- Two cameras watch the floor ahead of a walking robot's feet. This part holds them under the front of its trunk.
- It hangs from two level tubes, each 30 mm wide. Each has one M3 thread in its underside, 110 mm to the left and right of the middle.
- Cameras: 78 mm either side of the middle, 30 mm square, 110 g each.
- Each has two M3 threads in its base, 20 mm apart along its line of sight.
- Both must look forward and down, 35° from the vertical, and stay aligned with each other.
- Motion: the trunk's jolts in walking.
- Dry rooms; no glare towards the lenses.
- One is built a year.

The cameras have to keep the same direction, so one piece holds both. Two separate brackets would each add their own bending and mounting error.

It is a strip of 2 mm 5052 sheet, 240 mm long, laser-cut and bent once. The level flange is 24 mm deep and goes under the tubes. The flap is 46 mm long and follows the line of sight. To point 35° off the vertical it is bent by 55° from the flange, on a 3 mm inner radius, which this soft alloy takes without cracking. The full-length bend also stiffens the strip between its two screws.

All six holes are 3.4 mm for M3: two in the flange, 14 mm behind the bend, and two for each camera, 20 mm apart. Black paint keeps reflections down.

The part in OpenSCAD (millimetres):

```openscad
// Camera bracket, drawn in its place on the robot: the origin is midway between the hips, x runs to the rear and z up.
// The tubes' undersides are at z = 273, and y = 0 is the middle.

$fn = 96;
eps = 0.1;

CLEAR_3 = 3.4;
BAR = 15;
BAR_Z = 312.5;
MOUNT_Y = 110;
MOUNT_TUBE = 30;
NOSE_Z = BAR_Z - BAR / 2 - 1;
SHEET_T = 2;
SHEET_R = 3;
CAMERA_X = -178;
CAMERA_Y = 78;
CAMERA_TILT = 35;
CAMERA_FLAP = 46;
CAMERA_SCREWS = [for (side = [-1, 1]) [CAMERA_X + 14, side * MOUNT_Y]];

MOUNT_TOP = NOSE_Z - SHEET_T / 2;
CAMERA_TOP = MOUNT_TOP - MOUNT_TUBE - SHEET_T / 2;
CAMERA_WAY = [-sin(CAMERA_TILT), -cos(CAMERA_TILT)];  // the line of sight, in x and z
CAMERA_BEND = [CAMERA_X, CAMERA_TOP];
CAMERA_SEAT = CAMERA_FLAP / 2 + 3;  // from the bend, along the flap
CAMERA_TIP = CAMERA_BEND + CAMERA_WAY * CAMERA_FLAP;

function arc(centre, r, from, to, steps = 24) =
    [for (i = [0 : steps]) let (a = from + (to - from) * i / steps) centre + r * [cos(a), sin(a)]];

// The section of the bent sheet, whose middle runs through the bend and the tip.
module strip() {
    turn = 90 - CAMERA_TILT;
    middle_r = SHEET_R + SHEET_T / 2;
    centre = CAMERA_BEND + middle_r * [tan(turn / 2), -1];
    across = [-cos(CAMERA_TILT), sin(CAMERA_TILT)] * SHEET_T / 2;

    polygon(concat(
        [[CAMERA_X + 24, CAMERA_TOP + SHEET_T / 2]],
        arc(centre, SHEET_R + SHEET_T, 90, 90 + turn),
        [CAMERA_TIP + across, CAMERA_TIP - across],
        arc(centre, SHEET_R, 90 + turn, 90),
        [[CAMERA_X + 24, CAMERA_TOP - SHEET_T / 2]]
    ));
}

module screw_hole() {
    cylinder(d = CLEAR_3, h = SHEET_T + 2 * eps, center = true);
}

module bracket() {
    difference() {
        rotate([90, 0, 0])
            linear_extrude(2 * (MOUNT_Y + MOUNT_TUBE / 3), center = true)
                strip();

        for (p = CAMERA_SCREWS)
            translate([p.x, p.y, CAMERA_TOP])
                screw_hole();

        translate([CAMERA_X, 0, CAMERA_TOP])
            rotate([0, CAMERA_TILT, 0])
                for (x = [-10, 10], side = [-1, 1])
                    translate([0, side * CAMERA_Y, -CAMERA_SEAT - x])
                        rotate([0, 90, 0])
                            screw_hole();
    }
}

bracket();
```
